To keep an electrical socket on a motor watertight to IP67, we need a seal round the lead window under it, in metal at up to 112 °C, 50,000 a year. The window is 22.4 x 13.2 mm with fully round ends; a rebate 1.4 mm wide and 0.95 mm deep surrounds it. The socket's flat underside closes the rebate from above, and a rim on it, 0.15 mm inside the window's edge, closes the inner side.

At 112 °C a nitrile seal would harden, so this one is silicone, pressed in a mould to the window's own shape. A ring that already has its shape lies in the rebate without being stretched round the ends.

The section is 1.0 mm wide and 1.3 mm high. Closing the socket squeezes it to 0.95 mm, or 27 %, enough to take up the unevenness of a moulded flange. Rubber doesn't shrink in volume, so it needs somewhere to go: the section has about 1.2 mm² and the closed rebate about 1.5 mm², so it fills some 80 %.

Radii of 0.35 mm on all edges leave narrow crowns that seal at a low screw force. The mould parts at half height, so the flash lies round the waist and off both sealing faces.

The model, in CadQuery:

```python
"""Power gasket."""

import cadquery as cq

WINDOW = (22.4, 13.2)
REBATE_W = 1.4
GASKET_W = 1
GASKET_H = 1.3


def window_outline(grow=0):
    """The round-ended window under the power socket."""
    return cq.Workplane("XY").slot2D(WINDOW[0] + 2 * grow, WINDOW[1] + 2 * grow)


outer = window_outline((REBATE_W + GASKET_W) / 2)
inner = window_outline((REBATE_W - GASKET_W) / 2)

gasket = outer.extrude(GASKET_H).cut(inner.extrude(GASKET_H))

result = gasket.faces("<Z or >Z").edges().fillet(0.35)
```
